- Meets the ground first when a 25 kg crawler is lowered nose down, and keeps the camera off it.
- Datum: midway between the front faces of two clamp blocks. Forward and up are positive.
- Blocks: 11 mm thick, axes 69.5 mm to each side, bored to suit up to 27 mm deep.
- Camera: centre 115 ahead and 44 up. It reaches 46 forward of that, and 49 all round its fore-and-aft axis.
- Lamp housing, from 2 to 22 ahead: 130 wide down to 4 above the datum, then tapering to 108 wide at 8 below it.
- Wheels: inner faces 77 to each side, reaching 19 ahead.
- Nothing further than 250 ahead.
- Load: 245 N upward at the front edge, with no lasting bend.
- Sewage; 240 a year.

One rod bent to a U is enough, provided it springs back. Its front bar lies 169 mm ahead of the blocks, so its rear side is 4.5 mm beyond the camera's reach.

Loaded in the middle, each leg carries 122.5 N; a corner landing needs a test. With 7 mm rod the stress at the block is 122.5 x 169 / 33.7 = 615 MPa, and the bar rises about 9 mm. Soft stainless would stay bent at that stress, so the rod is hard-drawn 301. In an 11 mm block a 7 mm rod still leaves about 2 mm of wall on each side.

The legs leave the blocks straight, with over 2 mm to the lamp housing and 4 mm to the wheels. Then they step down 14 mm, which puts the bar's top 5.5 mm below the camera's lowest point. The step is two open bends. All six bends have a 10 mm centreline radius, so one former makes them.

The model, in FreeCAD:

```python
"""Guard. Forward is -Y and up is +Z; the brief's datum lies at (0, -215, 0)."""

import math
import FreeCAD as App
import Part
from FreeCAD import Vector

CHASSIS_W = 114
SIDE_T = 7
SIDE_X = CHASSIS_W / 2
GUARD_D, GUARD_X, GUARD_FRONT, GUARD_JOG, GUARD_DROP, GUARD_R = 7, 67.5, -384, -254, 14, 10
GUARD_JOG_TURN = 50  # the step is two open bends
CLAMP_Y = -192
CLAMP_T = 11
CLAMP_NOSE = (23, 20)
SOCKET_L = 27
CLAMP_FRONT, SOCKET_X = CLAMP_Y - CLAMP_NOSE[0], SIDE_X + SIDE_T + CLAMP_T / 2


def guard_path():
    run = GUARD_DROP / math.tan(math.radians(GUARD_JOG_TURN)) / 2
    leg = [(SOCKET_X, CLAMP_FRONT + SOCKET_L, 0), (SOCKET_X, GUARD_JOG + run, 0), (GUARD_X, GUARD_JOG - run, -GUARD_DROP), (GUARD_X, GUARD_FRONT, -GUARD_DROP)]
    return leg + [(-x, y, z) for x, y, z in leg[::-1]]


def fillet_polyline(points, radius):
    """Wire through the points, with an arc at each inner corner."""
    pts = [Vector(*p) for p in points]
    edges = []
    start = pts[0]
    for before, corner, after in zip(pts, pts[1:], pts[2:]):
        u = (before - corner).normalize()
        v = (after - corner).normalize()
        half = u.getAngle(v) / 2
        setback = radius / math.tan(half)
        arc_start = corner + u * setback
        arc_mid = corner + (u + v).normalize() * (radius / math.sin(half) - radius)
        arc_end = corner + v * setback
        edges.append(Part.LineSegment(start, arc_start).toShape())
        edges.append(Part.Arc(arc_start, arc_mid, arc_end).toShape())
        start = arc_end
    edges.append(Part.LineSegment(start, pts[-1]).toShape())
    return Part.Wire(edges)


path = fillet_polyline(guard_path(), GUARD_R)
profile = Part.Wire([Part.makeCircle(GUARD_D / 2, Vector(*guard_path()[0]), Vector(0, 1, 0))])
guard = path.makePipeShell([profile], True, False)

result = guard
Part.show(result)
```
